On the head of a measuring arm one plate carries the laser scanner and the pistol grip, and is clamped to the head's shaft. The origin is the shaft's axis; x points to the scanner.
- Shaft: 19.97 mm journal, 38 mm flange behind the plate, 25 mm nut in front. A 3 mm dowel stands at y 15; it may set the angle but must not fight the journal.
- Scanner: behind the plate. Its nose comes through, x 24 to 70, y ±21, corners 9 mm. M3 threads at x 19, y ±29 and x 58, y ±28.
- Grip block: behind the plate, from x -19 outward, M3 threads at x -35, y ±14.
- Front face: no screw heads standing proud.
- Load: 30 N along the shaft's axis at x -112.
- Handled all day, in black. 600 a year.

Everything bolts to one flat face, so this is a flat plate: 6061-T6, 6 mm thick, cut by laser. At the edge of the shaft's flange the hand's 30 N acts on 93 mm, 2.8 N m. The plate is 58 mm wide there, and 2,800 / 351 gives 8 MPa. The thickness is there for stiffness, and to sink the M3 heads.

The outline follows the scanner at 72 mm wide and narrows to 44 mm at the grip. The window leaves 0.3 mm round the nose, so the screws locate the scanner and not the cut edge.

The shaft's hole, 20 mm when finished, is reamed and centres the plate. The dowel gets a slot, 3.02 mm wide and 4 mm long, pointing at the axis, so it sets only the angle. Holes and slot are machined after cutting. Tumbling takes off the sharp edges, and black anodising stands up to hands. Its film closes a hole or slot by 0.01 to 0.02 mm, and the dowel has only 0.02 mm of play. So the shaft's hole and the slot are machined that much wider: 20 and 3.02 mm are their sizes after anodising.

The part in CadQuery (millimetres):

```python
"""Front plate. z runs forward along the shaft's axis; the plate's back is at z 126 and its front face at z 132."""

import cadquery as cq

CLEARANCE = {2: 2.4, 2.5: 2.9, 3: 3.4, 4: 4.5, 5: 5.5, 6: 6.6, 8: 9}
PRESS = 0.02
KEY = (3, 6)
FRONT_Z = (126, 132)
BLOCK_X = -44

SCANNER_SCREWS = [(x, y * hand) for x, y in ((19, 29), (58, 28)) for hand in (-1, 1)]
BLOCK_SCREWS = [(-35, y) for y in (-14, 14)]
PLATE_PIN = (0, 15)
PIN_SLOT = (4, KEY[0] + PRESS)  # radial, so that the shaft centres the front plate and the dowel only clocks it

low, high = FRONT_Z

# corners (x, y, radius)
CORNERS = [(BLOCK_X - 2, -22, 5), (6, -36, 20), (62, -36, 22), (82, 0, 24), (62, 36, 22), (6, 36, 20), (BLOCK_X - 2, 22, 5)]

plate = (
    cq.Workplane("XY", origin=(0, 0, low))
    .polyline([(x, y) for x, y, _ in CORNERS])
    .close()
    .extrude(high - low)
)
for x, y, radius in CORNERS:
    plate = plate.edges(cq.selectors.NearestToPointSelector((x, y, (low + high) / 2))).fillet(radius)

window = (
    cq.Workplane("XY", origin=(47, 0, low))
    .rect(46.6, 42.6)
    .extrude(high - low)
    .edges("|Z")
    .fillet(9.3)
)

result = (
    plate.cut(window)
    .faces(">Z")
    .workplane(origin=(0, 0, high))
    .hole(20)
    .pushPoints([PLATE_PIN])
    .slot2D(*PIN_SLOT, angle=90)
    .cutThruAll()
    # For ISO 10642 screws.
    .pushPoints(SCANNER_SCREWS + BLOCK_SCREWS)
    .cskHole(CLEARANCE[3], 2 * 1.12 * 3, 90)
)
```
